Service staff correct a pipette's delivery by turning this nut, which sets the height of a sprung sleeve, the plunger's first stop, and is itself the final stop. Taking the top of the sleeve's flange as zero, the frame's M15 × 0.75 thread, in glass-filled PPS, runs from −1.2 to +3.8 mm; the sleeve, up to 10.6 mm across, slides up through the nut and is pressed against it from below with 5.9 N; and the shaft's 12.4 mm flange must land at +4.8 mm with up to 25 N. A forked tool with prongs just under 2 mm thick reaches it from above, past the shaft, and a piece of FKM cord, 1.5 mm thick and 2.6 mm long, is to brake the thread so that the setting stays; the piston is 0.9 mm across, 1% of 10 µL must be easy to set, and 40,000 nuts a year go through steam at 121 °C.

One turn moves the stop by 0.75 mm, and the piston then sweeps 0.636 × 0.75 = 0.48 µL. A correction of 1% at 10 µL is 0.1 µL, about 75° of turn, which a hand can set easily.

The nut is a ring 4.8 mm tall, so that its upper face is the final stop. Its bore starts at 10.8 mm and leaves the sleeve at least 0.1 mm a side. The shaft's flange lands on the rim round the bore: 25 N on about 24.5 mm², with the tool's notches already taken off, is 1.0 MPa.

A slot across the top, 2 mm wide and 1.2 mm deep, makes a notch on each side of the bore for the forked tool. In the thread's flank a pocket holds the cord upright. Its floor lies 6.25 mm from the axis, so the 1.5 mm cord stands 0.25 mm proud of the thread and drags on the frame.

PPS-GF40 grows with the frame's thread in steam. Two jaws mould thread and pocket together.

The model, in CadQuery:

```python
"""Calibration nut."""

import math
import cadquery as cq

DRAFT = 0.55
LEAN = math.tan(math.radians(DRAFT))
PLAY = 0.1
LEAD = 1.6
STROKE = 10 * LEAD
BLOW_OUT = 5
CALIBRATION_THREAD = 15
STOP_H, STOP_FLANGE, TOOL_SLOT_W, TOOL_SLOT_DEPTH = 94, 1.2, 2, 1.2
CORD_D = 1.5
CORD_LENGTH = 2.6
CORD_Y = 7
CORD_Z = 0.6
COLLAR_D = 10.5
BUTTON_H = 121
FIRST_STOP_LENGTH = BUTTON_H - STROKE - STOP_H
SECOND_STOP_LENGTH = FIRST_STOP_LENGTH - BLOW_OUT - STOP_FLANGE

# Ring whose bore has draft, wider toward the top
bore_r = (COLLAR_D + 0.3) / 2
nut = (
    cq.Workplane("XZ")
    .polyline([
        (bore_r, 0),
        (CALIBRATION_THREAD / 2, 0),
        (CALIBRATION_THREAD / 2, SECOND_STOP_LENGTH),
        (bore_r + LEAN * SECOND_STOP_LENGTH, SECOND_STOP_LENGTH),
    ])
    .close()
    .revolve(360, (0, 0, 0), (0, 1, 0))
)

# A slot for the service tool across the top face
tool_slot = (
    cq.Workplane("XY", origin=(0, 0, SECOND_STOP_LENGTH))
    .box(20, TOOL_SLOT_W, 2 * TOOL_SLOT_DEPTH)
)

# Pocket for the cord that drags on the frame's thread
pocket_y = CORD_Y - CORD_D / 2
pocket = (
    cq.Workplane("XY", origin=(0, pocket_y, CORD_Z - PLAY))
    .box(CORD_D + 2 * PLAY, 9 - pocket_y, CORD_LENGTH + 2 * PLAY, centered=(True, False, False))
)

result = nut.cut(tool_slot).cut(pocket)
```
